- Inner half of a toy robot's left thigh cover. Datum: the ankle axis in the leg's seam plane; "in" is toward the other leg.
- The outer half's two 4.6 mm spigots, 43 and 54 mm up, reach 2.7 mm in and take 2.3 x 8 screws from this side.
- The 3 mm web of the leg's drive link lies centred on the seam plane and is clamped at those screws.
- Between 59 and 79 mm up, link and stay step 14 mm in. The link is 14.4 mm wide, with flanges that reach 15.5 mm in at the step's foot; the stay is 8 mm wide and 12 mm behind it.
- The pelvis stands about 5.7 mm in from the seam plane at the hip, 85 mm up. The thigh swings 7° each way beside it.
- The boot's top reaches 37 mm above the ankle and turns 7° each way.
- The link carries the leg's loads; this cover takes a child's grip.
- 60,000 a year.

Since the link carries the load, this is a cover: an ABS shell with 1.6 mm walls, moulded without slides. It has to let three moving neighbours pass.

For the links I leave the inner wall open from 60 mm up, over a width of 24.6 mm. Below that the shell bulges to as much as 24.5 mm in, so that the link's flanges stay covered there. Toward the pelvis it is scooped out along the pelvis's own outline, about 1 mm off. The lower edge is turned about the ankle axis, 38.9 mm in radius at the seam, so its gap to the boot stays nearly the same as the leg swings.

The two screw bosses stop 1.5 mm short of the seam plane, half the link's thickness, to clamp the link against the outer half. Their nests, 4.75 mm wide and 1.4 mm deep, locate the spigots. In nests 1.2 mm deep the spigots would touch the floors, 2.7 mm in, just as the bosses meet the link, and a link that is moulded slightly thin would stay loose; the other 0.2 mm lets the bosses follow it. The halves' rims meet at the seam too, but over 20 mm from the screws, where the thin wall gives that much. Under each screw head 1.6 mm of plastic remains.

The part in build123d (millimetres):

```python
"""Left thigh inner. x = 0 is the seam plane, and in is -x; z counts from the ground, with the ankle axis at z = 25."""

import math
from bisect import bisect
from functools import cache, partial
from itertools import accumulate
from build123d import *

INNER, OUTER = -1, 1  # halves of the left thigh
WALL = 1.6
SCREW = 2.3
NEST, WELL_FLOOR = 1.2, 3.0
NEST_PLAY, NEST_SLOT = 0.15, 0.6  # a slotted nest is so much longer than wide
NEST_ROOM = 0.2  # between a spigot's end and its nest's floor, so that a thin link is clamped too
HIP_Z, ANKLE_Z, LEG_X = 110, 25, 35.5
STAY_Y = 12  # second side of each leg's parallelogram
LINK_T = 3
LINK_HALF = 7.2
STAY_HALF = 4
THIGH = [(36, -24, 23, 18, 2.7), (72, -25, 24, 18.5, 2.8), (84, -24, 23, 17.5, 2.8), (98, -19.5, 21.5, 15.4, 2.6), (125.4, -16, 20, 14, 2.5)]
THIGH_ENDS = ((24, 2.6), (16, 2.2))
THIGH_BULGE, THIGH_BULGE_ENDS = [(43, -19, 19, 24.5, 2.5), (104, -19, 19, 24.5, 2.5)], ((26, 2.4), (30, 2))
THIGH_SCREWS = [(0, 79), (0, 68)]
THIGH_RINGS = [((0, HIP_Z), 22, 15), ((-1, 76), 26, 19.4)]  # place, diameter, height
THIGH_SLASH = [(-23.6, 60.4), (-22.7, 60.4), (-20, 68.4), (-20.9, 68.4)]  # a low rib beside the knee pad: y, z
THIGH_HEM = [(38.9, 0), (38.5, 9), (35.8, 14), (32.2, 19), (26, 24), (18, 28)]  # radius about the ankle, x
PELVIS_CLEAR = [(0, 92), (14, 92.6), (21.5, 95.4), (27, 100.4), (30.6, 107), (32.2, 115), (32.8, 121), (35, 128)]  # x from the toy's middle, z
CAP_STEM = 3.6
X, Y, Z = Vector(1, 0, 0), Vector(0, 1, 0), Vector(0, 0, 1)
add = partial(add, clean=False)


def sin(degrees):
    return math.sin(math.radians(degrees))


def cos(degrees):
    return math.cos(math.radians(degrees))


def tan(degrees):
    return math.tan(math.radians(degrees))


def arch(s, a0, a1, high, n, base, slope, tilt):
    """A half section at s, from a0 to a1 across. n: 2 an ellipse, 3 full, 6 nearly square. It leans in by slope, the draft."""
    mid, half, high = (a0 + a1) / 2, (a1 - a0) / 2, high - base
    lean = min(slope * high, 0.6 * half)
    turns = [k * math.pi / 200 for k in range(201)]
    rise = [math.sin(t) ** (2 / n) if 0 < k < 200 else 0 for k, t in enumerate(turns)]
    fine = [(mid + (half - lean * r) * math.copysign(abs(math.cos(t)) ** (2 / n), math.cos(t)), base + high * r) for t, r in zip(turns, rise)]
    run = [0, *accumulate(math.dist(a, b) for a, b in zip(fine, fine[1:]))]
    spots = [(bisect(run, far := run[-1] * k / 14) - 1, far) for k in range(1, 14)]
    flat = [fine[0], *([p + (q - p) * (far - run[i]) / (run[i + 1] - run[i]) for p, q in zip(fine[i], fine[i + 1])] for i, far in spots), fine[-1]]
    points = [Vector(s - tilt * h, a, h) for a, h in flat]
    ways = [Vector(-tilt * way * high, -lean, way * high).normalized() * (run[-1] / 14) for way in (1, -1)]
    return Edge.make_spline(points, ways, parameters=list(range(15)), scale=False)


def closing(row, depth, power):
    """Rows that close an end over depth: a dome of that fullness, or with power 0 a flat end with an edge radius."""
    s, a0, a1, high, n = row
    mid, half, cone, out = (a0 + a1) / 2, (a1 - a0) / 2, min(0.04 * high / abs(depth), 0.3), []
    for f in (0.07, 0.15, 0.3, 0.45, 0.6, 0.72, 0.82, 0.9, 0.95, 0.985, 1) if power else (0.3, 0.6, 0.8, 0.93, 1):
        if power:
            out.append((s + depth * ((1 - cone) * (1 - (1 - f**power) ** (1 / power)) + cone * f), mid - half * f, mid + half * f, high * f, n))
        else:
            edge = abs(depth) * (1 - f)
            out.append((s + depth * (1 - math.sqrt(1 - f * f)), a0 + edge, a1 - edge, high - edge, n))
    return out


def even(rows, ease, count=26, fine=8):
    """Rows at even steps along the given ones, with the corners between them eased over that length."""
    steps = [math.hypot(b[0] - a[0], max(abs(v - u) for u, v in zip(a[1:4], b[1:4]))) for a, b in zip(rows, rows[1:])]
    run, last, line = [0, *accumulate(steps)], (count - 1) * fine, []
    for i in range(last + 1):
        k = min(bisect(run, far := run[-1] * i / last), len(steps)) - 1
        line.append([p + (q - p) * (far - run[k]) / steps[k] for p, q in zip(rows[k], rows[k + 1])])
    for _ in range(round(2 * (ease * last / run[-1]) ** 2)):
        line[1:-1] = [[(p + 2 * q + r) / 4 for p, q, r in zip(*three)] for three in zip(line, line[1:], line[2:])]
    return line[::fine]


def body(rows, wall=0.0, start=None, end=None, at=Plane.XY, base=None, tilt=0.0, ease=4.0):
    """A smooth half body that stands on the plane at, through rows (along, from, to across, height, fullness).
    start, end: (depth, fullness) closes that end. With wall: the room inside it (negative: a skin that much proud of it)."""
    slope = lambda k, i: (rows[min(k + 1, len(rows) - 1)][i] - rows[max(k - 1, 0)][i]) / (rows[min(k + 1, len(rows) - 1)][0] - rows[max(k - 1, 0)][0])
    laid = [(r[0], *(r[i] + way * wall * math.hypot(1, slope(k, i)) for i, way in ((1, 1), (2, -1), (3, -1))), r[4]) for k, r in enumerate(rows)]
    for way, how in ((1, start), (-1, end)):
        first, *rest = laid[::way]
        if how:
            laid = (closing((first[0] + way * wall, *first[1:]), way * max(how[0] - wall, 1), how[1]) + rest)[::way]
    laid = even(laid, ease)
    base = -1.0 * (wall > 0) if base is None else base
    near = [(laid[max(k - 1, 0)], laid[min(k + 1, len(laid) - 1)]) for k in range(len(laid))]
    steep = [min(math.hypot(1, max(abs(b[1] - a[1]), abs(b[2] - a[2])) / (b[0] - a[0])), 5) for a, b in near]
    skin = Shell.make_loft([Wire([at * arch(*r, base, tan(1.5) * s, tan(tilt))]) for r, s in zip(laid, steep)]).face()
    *rims, first, last = sorted(skin.edges(), key=lambda edge: at.to_local_coords(edge @ 0.5).Z)
    chords = [Edge.make_line(edge @ 0, edge @ 1) for edge in (first, last)]
    return Solid(Shell([skin, Face(Wire([*rims, *chords])), *(Face(Wire(pair)) for pair in zip((first, last), chords))]))


def spot(axis, u, v, level):
    """The point at that level along an axis; u and v are the two other coordinates, in the order x, y, z."""
    return Vector(level, u, v) if axis is X else Vector(u, level, v) if axis is Y else Vector(u, v, level)


def outline(axis, points, level, r=0.0, inset=0.0):
    """A closed outline through corners (u, v) or (u, v, radius), moved in by inset."""
    corners = [Vector(p[0], p[1]) for p in points]
    hand = math.copysign(1, sum(a.cross(b).Z for a, b in zip(corners, corners[1:] + corners[:1])))
    bends = []
    for k, corner in enumerate(corners):
        a, b = (corner - corners[k - 1]).normalized(), (corners[(k + 1) % len(corners)] - corner).normalized()
        turn, radius = math.atan2(a.cross(b).Z, a.dot(b)), points[k][2] if len(points[k]) > 2 else r
        corner += Z.cross(a + b) * (hand * inset / (1 + a.dot(b)))
        radius = radius and max(radius - inset * math.copysign(1, turn * hand), 0.15)
        leg, rise = radius * abs(math.tan(turn / 2)), radius / math.cos(turn / 2) - radius
        bends.append([spot(axis, p.X, p.Y, level)
            for p in ((corner - a * leg, corner + (b - a).normalized() * rise, corner + b * leg) if leg > 1e-6 else (corner,))])
    edges = []
    for before, bend in zip(bends[-1:] + bends, bends):
        edges += [Edge.make_line(before[-1], bend[0])] + ([Edge.make_three_point_arc(*bend)] if len(bend) > 1 else [])
    return edges


def prism(axis, points, start, end, draft=1.0, r=0.0, inset=0.0):
    """An outline drawn at start and extruded along an axis to end; it narrows by the draft."""
    near, far = outline(axis, points, start, r, inset), outline(axis, points, end, r, inset + abs(end - start) * tan(draft))
    if not draft:
        return Solid.extrude(Face(Wire(near)), axis * (end - start))
    sides = []
    for a, b in zip(near, far):
        if a.geom_type == GeomType.LINE:
            sides.append(Face(Wire.make_polygon([a @ 0, a @ 1, b @ 1, b @ 0])))
        elif abs(abs((b.arc_center - a.arc_center).dot(axis)) - (b.arc_center - a.arc_center).length) < 1e-11:
            way = (a @ 0 - a.arc_center).cross(a % 0)
            sides.append(Face.revolve(Edge.make_line(a @ 0, b @ 0), math.degrees(a.length / a.radius), Axis(a.arc_center, way)))
        else:
            sides.append(Face.make_surface_from_curves(a, b))
    return Solid(Shell([Face(Wire(near)), Face(Wire(far)), *sides]))


def rod(axis, at, d, start, end, draft=0.5):
    """A round boss or core pin, d across at start."""
    place, length = Plane(spot(axis, *at, start), z_dir=axis * math.copysign(1, end - start), x_dir=spot(axis, 3, 4, 0)), abs(end - start)
    return Solid.make_cone(d / 2, d / 2 - length * tan(draft), length, place) if draft else Solid.make_cylinder(d / 2, length, place)


def turned(axis, points, r=0.0, at=(0, 0), side=None, past=0):
    """A profile of (radius, along[, corner radius]) revolved about an axis; with side, the half that lies that way, and so many degrees past it."""
    out = axis.cross(side) * -cos(past) - side * sin(past) if side else spot(axis, 0.6, 0.8, 0)
    face = Plane(spot(axis, *at, 0), x_dir=out, z_dir=out.cross(axis)) * Face(Wire(outline(Z, points, 0, r)))
    return Solid.revolve(face, 180 + 2 * past if side else 360, Axis(spot(axis, *at, 0), axis))


def box(u0, u1, v0, v1):
    return [(u0, v0), (u1, v0), (u1, v1), (u0, v1)]


def cut(*tools):
    add(list(tools), mode=Mode.SUBTRACT)


def panel(tool, skin, way, r=0.0):
    """What a proud skin leaves of a tool, with the edge of its face rounded."""
    pad = (tool & skin).solid()
    if not r:
        return pad
    face = max((f for f in pad.faces() if f.geom_type not in (GeomType.PLANE, GeomType.CONE, GeomType.CYLINDER)),
        key=lambda f: f.area * f.normal_at().dot(way))
    return pad.fillet(r, face.outer_wire().edges())


def depth(solid, axis, at):
    """How far a solid reaches from the parting along an axis."""
    return max(abs(point.dot(axis)) for point, _ in solid.find_intersection_points(Axis(spot(axis, *at, 0), axis)))


def slot_outline(at, toward, wide, long):
    """The outline of a slot that points toward a place."""
    turn = math.degrees(math.atan2(toward[1] - at[1], toward[0] - at[0]))
    return [(at[0] + u * cos(turn) - v * sin(turn), at[1] + u * sin(turn) + v * cos(turn), wide / 2 - 0.1)
        for u, v in box(-long / 2, long / 2, -wide / 2, wide / 2)]


def pilot(axis, at, d, mouth, end):
    """The cored hole that a tapping screw cuts its thread in."""
    return rod(axis, at, round(0.8 * d, 1) + 0.05, mouth, end)


def bosses(axis, places, side, heads, room, d=SCREW, gap=0.0, datum=None):
    """Takes the screw bosses out of a shell's room: wells in the half that the heads go in, cored pilots in the other.
    With gap both stop short of the parting, and a link lies between them. Nests far from a datum are slots, which take up unlike shrinkage."""
    solids, holes = [], []
    for at in places:
        far = depth(room, axis, at)
        if side == heads:
            solids.append(rod(axis, at, 2 * d + 2.6, side * (gap or -0.4), side * (far + 8), -0.5))
            wide, levels = 2 * d + NEST_PLAY, (side * (gap - 0.8), side * (gap + NEST + NEST_ROOM))
            slotted = datum and math.dist(at, datum) > 10 * d
            holes.append(prism(axis, slot_outline(at, datum, wide, wide + NEST_SLOT), *levels, 0.5) if slotted else rod(axis, at, wide, *levels))
        else:
            solids.append(rod(axis, at, 2 * d + 0.3 * (not gap) - 0.8 * tan(0.5), -side * 0.4, side * (gap + 1 if gap else far + 8), -0.5))
            solids += [rod(axis, at, 2 * d + 1.4, side * gap, side * (far + 8), -0.5)] * bool(gap)
            holes.append(pilot(axis, at, d, heads * (gap + NEST + 0.1), side * min(far - 0.6, 8 * d - gap - NEST)))
    cut(*solids)
    add(holes)


def wells(axis, places, heads, d=SCREW, gap=0.0, clearance=0.2):
    """The holes that take the screws' heads and shanks."""
    cut(*(rod(axis, at, d + clearance, heads * (gap + 0.5), heads * (gap + 5), 0) for at in places))
    cut(*(rod(axis, at, 2 * d + 0.2, heads * (gap + WELL_FLOOR), heads * 45, -0.5) for at in places))


def sideways(rows, side, wall, ends):
    half = body(rows, wall, *ends, at=Plane((0, 0, 0), x_dir=Z, z_dir=INNER * X))
    return half if side == INNER else half.mirror(Plane.YZ)


@cache
def thigh(side, wall=0.0):
    return sideways(THIGH, side, wall, THIGH_ENDS)


def pelvis_scoop(grow=0.0):
    """Room for the pelvis to stand, and the thigh to swing beside it."""
    edge = [(x - LEG_X, z, 8) for x, z in PELVIS_CLEAR[1:-1]]
    return prism(Y, [(-LEG_X, PELVIS_CLEAR[0][1]), *edge, (PELVIS_CLEAR[-1][0] - LEG_X, PELVIS_CLEAR[-1][1]), (-LEG_X, 132)], -30, 30, 0, inset=-grow)


@cache
def thigh_outside(side):
    with BuildPart() as outside:
        add(thigh(side))
        if side == OUTER:
            add([turned(X, [(0, 4), (d / 2 + 0.8, 4), (d / 2, high, 2), (0, high)], at=at) for at, d, high in THIGH_RINGS])
            add(panel(prism(X, THIGH_SLASH, 1, 18, 0.6, 0.3, -0.1), thigh(side, -0.4), X))
            cut(*(rod(X, at, CAP_STEM + 0.1, high - 3, high + 1, 0) for at, d, high in THIGH_RINGS))
        else:
            add(sideways(THIGH_BULGE, side, 0, THIGH_BULGE_ENDS))
            cut(pelvis_scoop())
            cut(prism(X, box(-LINK_HALF - 0.4, STAY_Y + STAY_HALF + 1, 85.4, 135), 1, -30, -1, 1))  # way for the links
            wells(X, THIGH_SCREWS, INNER, gap=LINK_T / 2)
    return outside.part


@cache
def thigh_inside(side):
    with BuildPart() as inside:
        add(thigh(side, WALL))
        if side == OUTER:
            add([turned(X, [(0, 5), (d / 2 - 1.2, 5), (d / 2 - WALL - 0.2, high - WALL, 0.6), (0, high - WALL)], at=at)
                for at, d, high in THIGH_RINGS])
        else:
            add(sideways(THIGH_BULGE, side, WALL, THIGH_BULGE_ENDS))
            cut(pelvis_scoop(WALL))
        bosses(X, THIGH_SCREWS, side, INNER, inside.part, gap=LINK_T / 2)
        hem = [(r, side * x, 6) for r, x in THIGH_HEM[1:-1]]
        add(turned(X, [(0, -side), (THIGH_HEM[0][0], -side), *hem, (THIGH_HEM[-1][0], side * THIGH_HEM[-1][1]), (0, side * THIGH_HEM[-1][1])],
            at=(0, ANKLE_Z)))
    return inside.part


@cache
def make_left_thigh_inner():
    with BuildPart() as shell:
        add(thigh_outside(INNER))
        cut(thigh_inside(INNER))
    return shell.part


result = make_left_thigh_inner()
```
